- The wearing face of a disc-brake pad; 2,400 a year.
- Fixed to a 5 mm steel plate, 97.4 mm wide, from y = -29 to 34.3, its lower corners cut 10.5 mm at 45 degrees and its foot hollowed by an arc of 85.5 mm radius about the axle. The axle is at y = -111.5.
- The plate has two 12 mm holes at (±24, 0), countersunk to 16 mm on the back. Pistons bear round them, so nothing may stand out there.
- The rotor's flat face runs from 85.5 to 138.9 mm in radius, 9.25 mm from the plate when the brake is released.
- Pressed on with 13.5 kN; drag 5.4 kN at a friction coefficient of 0.4.
- At least 6 mm must be free to wear.
- The rotor reaches about 350 °C.

A 9 mm lining leaves 0.25 mm of running clearance and can lose 7 mm before 2 mm remain.

It is a bakelite, phenolic resin in a friction grade, hot-pressed straight onto the glued plate. The compound flows into the countersunk holes and sets as two rivets, which stop 0.5 mm short of the plate's back. The adhesive covers about 4,500 mm², so the drag shears it at 5,400 / 4,500 = 1.2 MPa.

The outline stays 1.5 mm inside the plate's ends and foot. Its arcs, 87 and 139 mm in radius, follow the rotor's face, and 2 degrees of draft draw the working face in from the rim's edge. The draft also frees the lining from the mould.

Friction and resistance to heat depend on the compound's filling and must be tested; plain resin would not serve.

The model, in CadQuery:

```python
"""Lining. Hot-pressed onto the glued backing plate at z = 0; it flows into the plate's countersunk holes as two rivets."""

import cadquery as cq

AXLE_Y = -111.5
WINDOW_X = 49.5
PISTON_X = 24
CLIP_T = 0.5
PLATE_TOP = 34.3
LINING_T = 9
PLATE_T = 5
PLATE_PLAY, PLATE_BOTTOM, PAD_CORNER, PAD_R, KEY_D, KEY_L = 0.3, -29, 10.5, 3, 12, 4.5
KEY_HEAD_D = 16  # the keying holes are countersunk from the back
LINING_IN, LINING_OUT, LINING_MARGIN, LINING_DRAFT = 87, 139, 1.5, 2
PLATE_X = WINDOW_X - CLIP_T - PLATE_PLAY


def turned(profile):
    """Revolves a closed (radius, z) profile about Z."""
    return cq.Workplane("XZ").polyline(profile).close().revolve(360, (0, 0, 0), (0, 1, 0))


def pad_shape(half_width, bottom, inner_r):
    """Straight ends, cut lower corners, and a foot hollowed by an arc about the axle."""
    side = [(half_width - PAD_CORNER, bottom), (half_width, bottom + PAD_CORNER), (half_width, PLATE_TOP)]
    points = side + [(-x, y) for x, y in side[::-1]]
    return (
        cq.Sketch()
        .polygon(points + points[:1])
        .push([(0, AXLE_Y)])
        .circle(inner_r, mode="s")
        .reset()
    )


neck = PLATE_T - (KEY_HEAD_D - KEY_D) / 2
key = turned([(0, 0), (KEY_D / 2, 0), (KEY_D / 2, neck), (KEY_D / 2 + KEY_L - neck, KEY_L), (0, KEY_L)])
shape = pad_shape(PLATE_X - LINING_MARGIN, PLATE_BOTTOM + LINING_MARGIN, LINING_IN)
outline = (
    shape.push([(0, AXLE_Y)])
    .circle(LINING_OUT, mode="i")
    .reset()
    .vertices()
    .fillet(PAD_R)
    .reset()
)
lining = (
    cq.Workplane("XY")
    .placeSketch(outline)
    .extrude(-LINING_T, taper=LINING_DRAFT)
    .union(key.translate((PISTON_X, 0, 0)))
    .union(key.translate((-PISTON_X, 0, 0)))
)

result = lining
```
